Each landing leg of a drone meets the underside of a 3 mm floor plate. The leg is a 31.75 mm tube with a 1.2 mm wall, leaning 18° from upright with its foot outboard.

Measure from the point where its axis meets the plate. The tube ends 12 mm down the axis; its foot is 290 mm down. On top of the plate stands a 1.2 mm wall whose outer face is 3.3 mm inboard, so fixings must miss it. A 4 mm lead leaves the tube through a plate hole 9.6 mm inboard.

A hard landing pushes up at the foot with 900 N; count on no help from other struts. The leg must come out for repair. It is used outdoors. Four legs a drone make 400 a year, and left and right should match.

The foot lies 90 mm outboard of the plate joint, so 900 N bends the joint with 81 N m and pulls the inboard edge off the plate.

A block milled from 6061-T6 has its top cut at 18° to lie flat. Four M4 threads in it straddle the wall: one row is 11.5 mm inboard and one 2 mm outboard. Prying about the outer edge loads each inboard screw with about 1 kN at most.

Below the block a split sleeve holds the last 36 mm of the tube. Two M3 screws close it. For repair, with the cross tubes off, a skid and its two legs slide out together once these screws are loosened. The bore is 0.1 mm over the tube and steps down to 29 mm, which stops the tube and lets the lead through.

The plate's screws are symmetrical fore and aft, so one shape, turned half round for the other side, serves all four corners.

CAD program (OpenSCAD, mm):

```openscad
// Leg socket. Z runs up the leg; the top face lies against the floor plate.

$fn = 96;
eps = 0.01;

PITCH = 0.7;  // M4
CLEAR = 3.4;  // M3
LEAD_IN = 0.5;
SLIT = 1.5;
SAW_D = 40;
TUBE_PLAY = 0.1;
RIB_BLEND = 7.5;
GEAR_D = 31.75;
LEG_LEAN = 18;
CLAMP_R = 17.7;
CLAMP_LUG = 26.5;
CLAMP_LUG_W = 6;
CLAMP_SCREW_X = 22;
CLAMP_SAW_X = 33.5;
SOCKET_BASE = 15;
SOCKET_SEAT = 12;
SOCKET_L = 48;
SOCKET_HALF = 28;
SOCKET_PINCH = [-32, -42];
SOCKET_SCREWS = [for (x = [-11.5, 2], y = [-22, 22]) [x, y]];
TEE_R = 18.2;
GEAR_BORE = GEAR_D + TUBE_PLAY;
SOCKET_WAY = 29;

// Blind tapped hole, down from the origin: the thread, and the core drilled three pitches deeper.
module tap(m, pitch, depth) {
    translate([0, 0, -depth]) cylinder(d = m, h = depth + eps);
    translate([0, 0, -depth - 3 * pitch]) cylinder(d = m - pitch, h = depth + 3 * pitch + eps);
}

// A bore with a lead-in, up from the origin.
module seat(d, depth) {
    rotate_extrude()
        polygon([
            [0, -eps], [d / 2 + LEAD_IN + eps, -eps],
            [d / 2, LEAD_IN], [d / 2, depth], [0, depth]
        ]);
}

// The cut of a slitting saw whose arbor runs from start to end, in the XZ plane.
module slit(start, end) {
    rotate([90, 0, 0])
        linear_extrude(SLIT, center = true)
            hull()
                for (p = [start, end])
                    translate(p) circle(d = SAW_D);
}

module rounded(size, r) {
    offset(r = r) square([size[0] - 2 * r, size[1] - 2 * r], center = true);
}

// The section of a clamp: a ring with a lug, blended into it.
module barrel(r, lug, half, blend) {
    offset(r = -blend) offset(delta = blend) {
        circle(r);
        translate([0, -half]) square([lug, 2 * half]);
    }
}

// The space above the lug, in the XZ plane.
module waist(start, lug_from, r) {
    rotate([90, 0, 0])
        linear_extrude(2 * CLAMP_R, center = true)
            hull() {
                translate([TEE_R + r, lug_from + r]) circle(r);
                polygon([[TEE_R, start + 1], [40, start + 1], [40, lug_from]]);
            }
}

// A split sleeve along Z from start down to its open end, with a lug for two M3 screws.
module leg_clamp(start, end, pinch) {
    difference() {
        translate([0, 0, end])
            linear_extrude(start - end + eps)
                barrel(CLAMP_R, CLAMP_LUG, CLAMP_LUG_W, RIB_BLEND);
        waist(start, pinch[0] + 6, 4.2);
        slit([CLAMP_SAW_X, end - SAW_D], [CLAMP_SAW_X, pinch[0] + 2]);
        for (z = pinch)
            translate([CLAMP_SCREW_X, 0, z]) {
                translate([0, -CLAMP_LUG_W, 0]) rotate([90, 0, 0]) cylinder(d = 6, h = CLAMP_R);
                rotate([90, 0, 0]) cylinder(d = CLEAR, h = CLAMP_R);
                rotate([-90, 0, 0]) cylinder(d = 3, h = CLAMP_R);
            }
    }
}

difference() {
    union() {
        leg_clamp(-SOCKET_BASE, -SOCKET_L, SOCKET_PINCH);
        translate([0, 0, -SOCKET_BASE])
            linear_extrude(2 * SOCKET_BASE)
                rounded([2 * TEE_R, 2 * SOCKET_HALF], 5);
    }
    rotate([0, LEG_LEAN, 0]) translate([-50, -50, 0]) cube(100);
    translate([0, 0, -SOCKET_L]) {
        seat(GEAR_BORE, SOCKET_L - SOCKET_SEAT);
        translate([0, 0, -eps]) cylinder(d = SOCKET_WAY, h = 2 * SOCKET_L);
    }
    rotate([0, LEG_LEAN, 0])
        for (p = SOCKET_SCREWS)
            translate(p) tap(4, PITCH, 9);
}
```
